This part carries a robot's backup battery and a small circuit board behind a removable lid, and must come out with them through a window 100 mm wide and 42 high. Taking the window's centre at the lid's inner face as zero, the lid has two M3 threads at ±40 across and 1.5 down, and a cast wall stands 72 mm behind. The battery measures 54 × 32 × 30 with two M3 lugs 42 apart; the board is 56 × 40 with four M3 holes on 48 × 32, held on standoffs 8 mm high. Nothing loads it but its cargo and the jolts of transport between sites, and 800 robots a year each take one.

Battery and board lie side by side on one flat shelf, because stacked they would stand about 43 mm high and not pass the window. The part is a plain angle of 3 mm DC01 sheet, laser cut, bent once at an inner radius of 3 and zinc plated.

The shelf is 96 wide, so it passes the window with 2 mm on each side, and 70 deep, which stops 2 mm short of the wall. With the battery on, the height is 33.

A 26 mm leg stands up against the lid, with two Ø3.4 holes 80 apart. Turned upward, it stays within the battery's height and costs no room below.

All six cargo holes are tapped M3 through the sheet. There are no nuts to drop into the base when a fitter changes the battery.

CAD program (CadQuery, mm):

```python
"""Battery shelf. The origin is the middle of its heel, on the lid's inner face and 18.5 below the window's centre; x runs inward from the lid, and z up."""

import cadquery as cq

CLEAR = {3: 3.4, 4: 4.5, 5: 5.5, 6: 6.6, 8: 9, 10: 11}
SHELF_WIDTH, SHELF_DEPTH, SHELF_LEG, SHELF_T = 96, 70, 26, 3
BOARD_HOLES = (32, 48)
BOARD_AT = (38, -26)
BATTERY_AT = (38, 21)
BATTERY_HOLES = 42
SHELF_LEG_HOLES = [(y, 17) for y in (-40, 40)]


def angle_section(long, short, t):
    """An angle of sheet, bent to a radius of its thickness: one leg along x, one up z, with its heel at the origin."""
    return (
        cq.Workplane("XZ")
        .moveTo(2 * t, 0)
        .lineTo(long, 0)
        .lineTo(long, t)
        .lineTo(2 * t, t)
        .tangentArcPoint((t, 2 * t), relative=False)
        .lineTo(t, short)
        .lineTo(0, short)
        .lineTo(0, 2 * t)
        .tangentArcPoint((2 * t, 0), relative=False)
        .close()
    )


shelf = angle_section(SHELF_DEPTH, SHELF_LEG, SHELF_T).extrude(SHELF_WIDTH / 2, both=True)

# Threads
board_taps = (
    cq.Workplane("XY", origin=(*BOARD_AT, 0))
    .rarray(BOARD_HOLES[1], BOARD_HOLES[0], 2, 2)
    .circle(3 / 2)
    .extrude(SHELF_T)
)
battery_taps = (
    cq.Workplane("XY", origin=(*BATTERY_AT, 0))
    .rarray(1, BATTERY_HOLES, 1, 2)
    .circle(3 / 2)
    .extrude(SHELF_T)
)

# Screw holes
screw_holes = cq.Workplane("YZ").pushPoints(SHELF_LEG_HOLES).circle(CLEAR[3] / 2).extrude(SHELF_T)

result = shelf.cut(board_taps).cut(battery_taps).cut(screw_holes)
```
